Needed: 800,000 pinions a year for the rotor drives of a toy quadcopter, each fixed on a motor's plain 1 mm shaft and turning at up to 38,000 rpm with up to 1.2 mN m. Measured from the motor's front face, the shaft is 4.5 mm long, a 3 mm nose takes up the first 0.5 mm, and the mating plastic gear's teeth lie from 1.85 to 3.65 mm with 0.15 mm of float either way. That gear has 69 teeth of module 0.3, 20 degrees, shifted by −0.3, on 12 mm centres; the drive needs 6.27 to 1 and 0.1 mm of backlash, of which the gear's thinned teeth give 0.05 mm, and the pinion must pass a 4.6 mm hole in open, dusty surroundings.

A ratio of 6.27 from 69 teeth gives 11 teeth. So few would be badly undercut, so I shift the profile by +0.3, which thickens the roots and matches the gear's −0.3. The tips come to 4.1 mm and pass the hole.

At 1.2 mN m the tooth force is 1.2 / 1.65 mm = 0.73 N. Over the gear's 1.8 mm face, with a form factor of about 0.25, that bends the tooth with 0.73 / (1.8 × 0.3 × 0.25) = 5.4 MPa. Nylon carries this, and moulding makes 800,000 a year without cutting a tooth.

The face is 3.6 mm wide, so it covers the gear's teeth throughout their float and stays clear of the motor's nose.

A plain press bore in so small a piece would need a very close size. Instead the bore is 0.9 mm with three flutes. The ribs between them are crushed by the 1 mm shaft and have the flutes to flow into. A countersink at the motor's end guides the shaft in.

The part in CadQuery (millimetres):

```python
"""Pinion. Its end away from the motor is z = 0, and the motor's front face lies at z = 4.4."""

import math
import cadquery as cq

MODULE = 0.3
PINION_TEETH = 11
SHIFT = 0.3
BACKLASH = 0.1
PINION_W = 3.6
PINION_BORE = 0.9
FLUTES, FLUTE_D, FLUTE_R = 3, 0.5, 0.35  # the ribs between these flutes grip the motor's shaft, and are crushed into them


def toothed(teeth, shift):
    """An involute spur outline of 20 degrees, with a tooth on +x."""
    pitch, pressure = MODULE * teeth / 2, math.radians(20)
    base, root, tip = pitch * math.cos(pressure), pitch - MODULE * (1.4 - shift), pitch + MODULE * (1 + shift)
    involute = lambda angle: math.tan(angle) - angle
    half = (MODULE * (math.pi / 2 + 2 * shift * math.tan(pressure)) - BACKLASH / 2) / (2 * pitch) + involute(pressure)
    flank = [(r, half - involute(math.acos(min(base / r, 1)))) for r in (root, (root + tip) / 2, tip)]
    at = lambda r, angle: (r * math.cos(angle), r * math.sin(angle))
    step = 2 * math.pi / teeth
    outline = cq.Workplane("XY").moveTo(*at(root, -flank[0][1]))
    for k in range(teeth):
        middle = k * step
        rising, falling = [at(r, middle - a) for r, a in flank], [at(r, middle + a) for r, a in flank[::-1]]
        outline = (
            outline.threePointArc(rising[1], rising[2])
            .lineTo(*falling[0])
            .threePointArc(falling[1], falling[2])
            .lineTo(*at(root, middle + step - flank[0][1]))
        )
    return outline.close()


def make_pinion():
    return (
        toothed(PINION_TEETH, SHIFT)
        .extrude(PINION_W)
        .faces(">Z")
        .workplane(origin=(0, 0, PINION_W))
        .cskHole(PINION_BORE, PINION_BORE + 0.4, 60)
        .polarArray(FLUTE_R, 0, 360, FLUTES)
        .circle(FLUTE_D / 2)
        .cutThruAll()
    )


result = make_pinion()
```
